An earthing clamp presses a driven earth rod against a flat plate. This part goes over the rod and pulls it down. Take as datum the flat plate's face, midway between the two bolts.

- Rod: 20 mm round, galvanised, lying on the datum face. Its axis runs at 45° to the line of the bolts, from lower left to upper right seen from outside.
- Bolts: M10, at 40 mm either side of the datum. The cup heads are 23.5 mm across and need a flat seat. Under each is a neck 10.5 mm square and 6 mm long, which this part must keep from turning at 20 N m.
- Load: 10 kN from each head. Permanent bending is allowed, but the rod must be gripped before the part's ends reach the datum face.
- Fault: 7 kA for 1 s, shared by the two sides; steel carries 70 A/mm².
- Buried in soil.
- Mass: 100 g at most.
- 100,000 a year.

The rod has to be gripped first, so the groove is 18 mm deep and leaves 2 mm under the ends. Its 10.5 mm radius leaves room for zinc.

The head seats decide the rest of the section. A bolt's centre lies 28.3 mm from the groove's axis, measured square to it. Walls at 87° and shoulders of 2.5 mm inside radius leave 12.15 mm of flat, and the head needs 11.75 mm. A 3 mm shoulder would leave too little. The bend is tight for 3 mm sheet, so the first pieces need a look for cracks.

Square 11 mm holes hold the necks. At 30 x 3 mm, the two sides have 2 x 19 x 3 = 114 mm² beside the holes, against 100 needed. The plate weighs 88 g; 4 mm sheet would make it 117 g.

Mild steel S235 bends in without breaking. At this volume a progressive die pierces, blanks and forms it, with galvanising last to cover the cut edges.

The model, in build123d:

```python
"""Rod plate. The underside of its ends is on z = 0, 2 mm above the datum face as the rod is gripped; the groove bulges to +z."""

from collections import namedtuple
from math import cos, radians, sin
from build123d import *

LENGTH, WIDTH, THICKNESS = 101, 30, 3
BOLT_CENTRES = 80  # the cup heads lie flat beside the rod groove, and a strip conductor 40 wide, clamped behind the flat plate, passes between the bolts
HOLE, HOLE_CORNER = 11, 1
Groove = namedtuple("Groove", "depth radius slope shoulder")
ROD_GROOVE = Groove(depth=18, radius=10.5, slope=87, shoulder=2.5)  # S235 bears no tighter shoulder
GROOVE_ANGLE = 45


def wall_length(groove):
    """The straight of a groove's wall, between its seat and its shoulder."""
    slope = radians(groove.slope)
    return (groove.depth - (groove.radius + THICKNESS + groove.shoulder) * (1 - cos(slope))) / sin(slope)


def bolt_holes(size):
    with BuildSketch() as holes:
        with GridLocations(BOLT_CENTRES, 0, 2, 1):
            RectangleRounded(size, size, HOLE_CORNER)
    return holes.sketch


groove = ROD_GROOVE

half = THICKNESS / 2
section = Plane.YZ.rotated((0, 0, GROOVE_ANGLE)).offset(-LENGTH)
with BuildLine(section) as profile:  # at mid thickness
    seat = JernArc((0, groove.depth + half), (1, 0), groove.radius + half, -groove.slope)
    wall = PolarLine(seat @ 1, wall_length(groove), direction=seat % 1)
    shoulder = JernArc(wall @ 1, wall % 1, groove.shoulder + half, groove.slope)
    Line(shoulder @ 1, (LENGTH, half))
    mirror(about=Plane.XZ.rotated((0, 0, GROOVE_ANGLE)))
sheet = Shell.extrude(profile.wire(), section.z_dir * 2 * LENGTH) & Box(LENGTH, WIDTH, LENGTH)
with BuildPart() as plate:
    thicken(sheet, half, both=True)  # cut flat and then bent, so the edges stand square to the groove's walls
    extrude(bolt_holes(HOLE), amount=THICKNESS, mode=Mode.SUBTRACT)

result = plate.part
```
